A tailplane shaft runs in a self-aligning ball bearing, pressed into an upright plate. The outer ring must not creep out of its seat. One of these parts goes on each face of the plate.

- Datum: the shaft's axis and the plate's face.
- Plate: 8 mm thick. Bearing: 52 mm outside, 15 mm wide, centred in the plate, so it stands 3.5 mm proud on each side.
- Only the outer ring may be touched, outside a 45 mm diameter. The 25 mm shaft and the inner ring must be free to tilt.
- Four holes for M5 in the plate, equally spaced on a 72 mm circle. The same screws pass through both parts.
- Sideways push: about 0.15 kN, from friction, since the shaft slides in the inner ring.
- Outdoors, near the sea.
- Quantity: eight a year.

This is a round retainer with a light load, so it is turned from 6061-T6 and then drilled.

The recess is 52.2 mm wide and 3.8 mm deep. The ring stands 3.5 mm proud, so 0.3 mm remains at each face if the plate is a true 8 mm. The cap then seats on the plate and the screws clamp plate and caps, not the bearing. But rolled plate may be 0.2 mm thin. The ring then stands 3.6 mm proud: a recess 3.55 mm deep would be 0.05 mm too shallow, so that the lips would clamp the ring and hold the caps off the plate. At 3.8 mm, 0.2 mm still remains at each face. On a true plate the ring can shift by 0.3 mm each way, which does no harm, since the shaft slides in the bearing.

A total thickness of 5 mm leaves a lip of 1.2 mm over the ring. That is ample for 0.15 kN. The lip's bore is 47 mm: it covers 2.5 mm of the outer ring all round and stays 11 mm clear of the shaft.

The outside is 84 mm, which leaves 3.2 mm of metal beyond the 5.5 mm screw holes. A 0.5 mm chamfer at the mouth of the recess guides the cap over the ring. The same cap fits both faces of the plate.

CAD program (build123d, mm):

```python
"""Bearing cap. One on each face of the inner tail plate keeps the bearing's outer ring in its seat."""

import math
from build123d import *

TAIL_PLATE_T = 8
TAIL_DRIVE = (84, 70)
TAIL_DRIVE_PCD = 72
TAIL_BEARING = (25, 52, 15)
BEARING_CAP = (TAIL_DRIVE[0], 47, 5)  # outside, lip and thickness
END_PLAY = 0.3  # between ring and lip on a true plate; a plate 0.2 thin takes 0.1 of it


def outline(*runs):
    """A flat face inside runs of points: a spline through each run, and a line across each gap between two."""
    runs = [[Vector(*p) for p in run] for run in runs]
    edges = []
    for run, after in zip(runs, runs[1:] + runs[:1]):
        if len(run) > 1:
            edges.append(Edge.make_spline(run, parameters=list(range(len(run)))) if len(run) > 2 else Edge.make_line(*run))
        if (run[-1] - after[0]).length > 1e-6:
            edges.append(Edge.make_line(run[-1], after[0]))
    return Face(Wire(edges))


def half_section(points):
    """The face that is revolved about z, from (diameter, z) along its edge."""
    return outline(*([(d / 2, 0, z)] for d, z in points))


def polar(diameter, count, first=0):
    return [(diameter / 2 * math.cos(a), diameter / 2 * math.sin(a)) for k in range(count) for a in [math.radians(first + 360 * k / count)]]


def clear(thread, wide=False):
    """The clearance hole for a screw; wide where bonded pieces lie between one hole and the next."""
    return {8: 9, 12: 13}[thread] if wide else {3: 3.4, 4: 4.5, 5: 5.5, 6: 6.6, 8: 8.2, 12: 12.2}[thread]


(outside, lip, thick), recess, deep = BEARING_CAP, TAIL_BEARING[1] + 0.2, (TAIL_BEARING[2] - TAIL_PLATE_T) / 2 + END_PLAY
with BuildPart() as cap:
    revolve(half_section([(recess + 1, 0), (outside, 0), (outside, thick), (lip, thick), (lip, deep), (recess, deep), (recess, 0.5)]), Axis.Z)
    with Locations(polar(TAIL_DRIVE_PCD, 4, 45)):
        Hole(clear(5) / 2)

result = cap.part
```
